Forty times a year we need the rear cross member of a small workboat's frame, which closes the frame between two side rails and carries one end of a hanging load. The rails are 38.1 mm wide and 76.2 mm high, butt against its front face 412.75 mm either side of the middle, and each has two M8 button screws in its end, 19.05 and 57.15 mm below the common top face. A plate hung on the front face pulls down with 500 N through M8 screws 100 mm either side of the middle, at both those heights, and a side plate lies against each end, 431.8 mm out, with M8 screws at the same two heights; flat plates on top have M8 screws along the beam's middle line, 336.55, 374.65 and 412.75 mm either side; all of it is splashed with fresh water and herbicide.

The screws in front and at the ends lie in two rows 38.1 mm apart, so a length of slotted 38.1 × 76.2 mm profile in 6063-T6 meets them without brackets. It is sawn to 863.6 mm and anodised against the wet.

The hanging load bends it with 250 N × 313 mm = 78 N m. Counting only the lips of the top and bottom faces, the section modulus is about 5,900 mm³, so the stress stays near 13 MPa.

The heads of the rails' end screws slide along the slots in the front face. Four 7 mm holes run right through the beam at those screws, so that a key reaches them from behind.

Each end has two M8 threads for the side plate. They are 12 mm deep and stop about 3.5 mm short of the key holes.

CAD program (FreeCAD, mm):

```python
"""Stern beam. It lies along Y with its front to -X; the origin is its centre, 38.1 mm below the top face."""

import FreeCAD as App
import Part
from FreeCAD import Vector

SIDES = (-1, 1)  # port, starboard
GRID, SLOT, CORE, CORNER_HOLE, CORNER_AT = 38.1, (4.05, 2.8, 10, 12, 6.5), 6.8, 4.6, 14.6
VOID = ((16.25, 6.2), (11.2, 6.2), (4, 13), (-4, 13), (-11.2, 6.2), (-16.25, 6.2))  # upper half of a beam's middle hollow
KEY_HOLE = 7
WIDTH = 863.6
RAIL_Y = WIDTH / 2 - GRID / 2


def pm(size):
    return (-size / 2, size / 2)


def corners(size):
    return [(x, y) for x in pm(size[0]) for y in pm(size[1])]


def slot_corners(face, slot, turn, shift=0):
    """One T-slot, walked anticlockwise round the profile, in the face that looks along the angle turn."""
    opening, lip, half, foot, floor = slot
    one = [(face, opening), (face - lip, opening), (face - lip, half), (foot, half), (floor, half - foot + floor)]
    walk = [Vector(a, -b, 0) for a, b in one] + [Vector(a, b, 0) for a, b in reversed(one)]
    rotation = App.Rotation(Vector(0, 0, 1), turn)
    return [(round(p.x, 3), round(p.y + shift, 3)) for p in (rotation.multVec(q) for q in walk)]


def bar(points):
    """A prism over the whole length of the beam, from profile corners (u, v) along X and Z."""
    wire = Part.makePolygon([Vector(u, -WIDTH / 2, v) for u, v in [*points, points[0]]])
    return Part.Face(wire).extrude(Y * WIDTH)


X, Y, CELLS = Vector(1, 0, 0), Vector(0, 1, 0), pm(GRID)

# Outline of the T-slot profile
h, up, r = GRID / 2, GRID / 2, GRID / 16
walk = [*(p for v in CELLS for p in slot_corners(h, SLOT, 0, v)), (h, h + up), *slot_corners(h, SLOT, 90, up), (-h, h + up),
        *(p for v in CELLS[::-1] for p in slot_corners(h, SLOT, 180, v)), (-h, -h - up), *slot_corners(h, SLOT, 270, -up), (h, -h - up)]
beam = bar(walk)
corner_edges = [e for e in beam.Edges
                if abs(abs(e.CenterOfMass.x) - h) < 0.01 and abs(abs(e.CenterOfMass.z) - h - up) < 0.01
                and abs(e.Length - WIDTH) < 0.01]
beam = beam.makeFillet(r, corner_edges)

# Round holes (u, v, d) and the middle hollow of the profile
round_holes = [(0, v, CORE) for v in CELLS] + [(u, v, CORNER_HOLE) for u, v in corners((2 * CORNER_AT, 2 * (CORNER_AT + up)))]
hollows = [Part.makeCylinder(d / 2, WIDTH, Vector(u, -WIDTH / 2, v), Y) for u, v, d in round_holes]
hollows.append(bar([*VOID, *[(u, -v) for u, v in reversed(VOID)]]))
beam = beam.cut(hollows)

# Drilled and tapped holes; threads are plain, at their major diameter
key_holes = [Part.makeCylinder(KEY_HOLE / 2, GRID, Vector(GRID / 2, s * RAIL_Y, z), -X) for s in SIDES for z in CELLS]  # for the key of the end fasteners
end_taps = [Part.makeCylinder(8 / 2, 12, Vector(0, s * WIDTH / 2, z), Y * -s) for s in SIDES for z in CELLS]

result = beam.cut(key_holes + end_taps)
Part.show(result)
```
